Two columns carry the beam of a soldering robot and can be seen through the side windows of its hood. The buyer wants a clean, replaceable face on the outer side of each.

- Column face: flat, 132 mm wide.
- Four M4 threads, 9 mm deep, at 58 mm either side of the face's middle, 864 and 1,168 mm above the floor.
- Rows of M6 screw heads, 10 mm across and 6 high, are centred 788 and 1,287 mm above the floor and must stay open to a key.
- The hood's frame stands 15 mm from the face, and is lowered past it.
- No load but wiping; flux fume.
- 400 a year, one piece for both sides.

This plate carries nothing, so it can be as thin as will lie flat: 1 mm of 5052 sheet, about 170 g. It is laser cut and anodised, which resists flux.

It takes the full 132 mm width of the column. In height it runs from 800 to 1,275 mm, which stops 7 mm short of the screw heads at both ends, so the column can be tightened with the cover in place.

Four 5.5 mm holes take M4 screws with 0.75 mm of play each way, so the plate can be lined up with the column's edges. The outline and holes are symmetrical from side to side, and one piece fits left and right. Low button heads keep it well inside the 15 mm to the hood.

CAD program (build123d, mm):

```python
"""Column cover."""

from build123d import *

def grid(us, vs):
    return [(u, v) for u in us for v in vs]


CLEARANCE = {3: 3.4, 4: 4.5, 5: 5.5, 6: 6.6, 8: 9}
COLUMN = (25, 132)
COLUMN_WEBS = (-58, -22, 22, 58)
COLUMN_COVER_T, COLUMN_COVER_Z, COLUMN_COVER_SCREWS = 1, (800, 1275), grid(COLUMN_WEBS[::3], (864, 1168))
SUB = Mode.SUBTRACT
DOWNWARD = (Align.CENTER, Align.CENTER, Align.MAX)
FACING = {"+z": Rot(0, 0, 0), "-z": Rot(180, 0, 0), "+y": Rot(-90, 0, 0), "-y": Rot(90, 0, 0), "+x": Rot(0, 90, 0), "-x": Rot(0, -90, 0)}


def on(side, level, points=((0, 0),)):
    """Places on the face that looks toward side; points are the two other coordinates, in the order x, y, z."""
    k = "xyz".index(side[1])
    return [Pos(*p[:k], level, *p[k:]) * FACING[side] for p in points]


def patch(u, v, radius=0, mode=Mode.ADD):
    """A rectangle of a sketch; each size is (from, to), or a width about zero."""
    spans = [s if isinstance(s, tuple) else (-s / 2, s / 2) for s in (u, v)]
    sizes = [abs(b - a) for a, b in spans]
    with Locations(tuple((a + b) / 2 for a, b in spans)):
        RectangleRounded(*sizes, radius, mode=mode) if radius else Rectangle(*sizes, mode=mode)


def drill(places, d, depth):
    with Locations(*places):
        Cylinder(d / 2, depth, align=DOWNWARD, mode=SUB)


def clear(places, m, depth):
    drill(places, CLEARANCE[m], depth)


with BuildPart() as cover:
    with BuildSketch(Plane.YZ):
        patch(COLUMN[1], COLUMN_COVER_Z, 1)
    extrude(amount=COLUMN_COVER_T)
    clear(on("-x", 0, COLUMN_COVER_SCREWS), 5, COLUMN_COVER_T)

result = cover.part
```
